A filter panel, 48 mm high and 394 deep with an 18 mm solid rim, slides on a flat steel deck inside an oil mist collector. It needs guiding along both sides and holding down, because the air flows upward through it. Measured from the cabinet's side wall, the panel's edge is at 30.8 mm; the deck is solid from the wall to 39 mm, and 433 mm long. The panel is pulled out by hand every month for washing, so it must run freely when oily, and the guide may not cover its open mesh. One design should serve both sides, which makes 600 a year.

A Z section answers this with two bends: a foot on the deck, a web beside the panel and a lip above it. It is laser cut and bent from 1.2 mm galvanised DX51D, spot welded to the deck and powder coated with the cabinet.

The web stands 1 mm from the panel's edge. The section is 51 mm high, so the lip's underside is at 49.8 mm and the 48 mm panel has 1.8 mm of play. The lip reaches 15.8 mm over the panel and stays on its 18 mm rim, clear of the mesh.

The 18 mm foot points to the wall, away from the panel, and ends 11.8 mm short of it. The guide is 430 mm long, so it holds the panel over practically its full depth. Both ends are alike, and the same piece turned round fits the other side.

The part in build123d (millimetres):

```python
"""Prefilter guide, drawn lying on its web: x runs up from mid-height, z from the web's wall side toward the panel."""

from build123d import *

T = 1.2
NEAR, FAR = SIDES = (-1, 1)
GUIDE_H, GUIDE_L, GUIDE_LIP = 51, 430, 18
ON = (Align.CENTER, Align.CENTER, Align.MIN)
FROM_X = (Align.MIN, Align.CENTER)


def flange(edge, toward, length, height, t, angle=90, leg=None):
    """A flange that starts at the middle of a sheet's edge; a negative angle folds it down."""
    axis = Axis((0, 0, 2 * t), (0, -1, 0)) if angle > 0 else Axis((0, 0, -t), (0, 1, 0))
    with BuildPart() as p:
        with BuildSketch(Plane.YZ):
            Rectangle(length, t, align=(Align.CENTER, Align.MIN))
        revolve(axis=axis, revolution_arc=abs(angle))
        add(Box(height - 2 * t, leg or length, t, align=(*FROM_X, Align.MIN), mode=Mode.PRIVATE).rotate(axis, abs(angle)))
    return Pos(*edge) * Rot(Z=toward) * p.part


with BuildPart() as p:
    Box(GUIDE_H - 4 * T, GUIDE_L, T, align=ON)
    for s in SIDES:
        add(flange((s * (GUIDE_H / 2 - 2 * T), 0), 90 - 90 * s, GUIDE_L, GUIDE_LIP, T, 90 * s))

result = p.part
```
